A sprung, hardened pin locks a robot arm when it is fully up. The pin may already be out while the arm is still below. The arm must then push it back as it rises, and latch. Design the piece that does this.

It stands on the upper face of an aluminium plate at the arm's end. Measure sideways from the arm's middle: the plate's edge is at 37 mm, the shot pin's tip at 31 mm. The pin is 10 mm in diameter with a 2 mm rounded nose, and its spring pushes with 20 N. Its axis is 6 mm in front of the arm's tube.

A guide rail takes the middle, out to 7.5 mm. A guide block sits 50 mm above the plate when the arm is up. The plate has two M4 threads 21 mm out, 6 and 15 mm in front of the tube. Yearly: 600.

The pin is hard and rubs on the same line at each such latching, so the wedge is C45 steel, milled from bar and blackened. Aluminium would score.

Its slope begins at the top, 29.5 mm from the middle. That is 1.5 mm inside the shot pin's tip, so the pin always lands on the slope and not on the top. It ends at 37 mm, flush with the plate's edge, 1 mm above the plate. That makes 7.5 mm sideways over 21 mm of height, about 20 degrees. Pushing back the 20 N spring then takes only some 7 N of lift, plus friction.

The wedge is 22 mm high, well under the guide block, and 19 mm wide, which covers the pin's full width. Its inner face at 16 mm stays clear of the rail. Two M4 screws go down through it beside the slope.

The part in CadQuery (millimetres):

```python
"""Lock ramp. x = 0 is the arm's middle, and the wedge lies on the minus side. The plate's upper face is z = 346.
y = 0 is the wedge's own middle, 10.5 in front of the tube, which lies toward plus y."""

import cadquery as cq

CLEARANCE = {3: 3.4, 4: 4.5, 5: 5.5, 6: 6.6, 8: 9, 12: 13.5}
ADAPTER_X = (-37, 37)
ADAPTER_Z = (336, 346)
RAMP_OUTLINE = [(ADAPTER_X[0], ADAPTER_Z[1]), (-16, ADAPTER_Z[1]), (-16, 368), (-29.5, 368), (ADAPTER_X[0], ADAPTER_Z[1] + 1)]  # 20 degrees: a rising arm pushes a shot pin back, and latches
RAMP_W = 19


def make_lock_ramp():
    return (
        cq.Workplane("XZ")
        .polyline(RAMP_OUTLINE)
        .close()
        .extrude(RAMP_W / 2, both=True)
        .faces(">Z")
        .workplane(origin=(-21, 0, RAMP_OUTLINE[2][1]))
        .pushPoints([(0, -4.5), (0, 4.5)])
        .hole(CLEARANCE[4])
    )


result = make_lock_ramp()
```
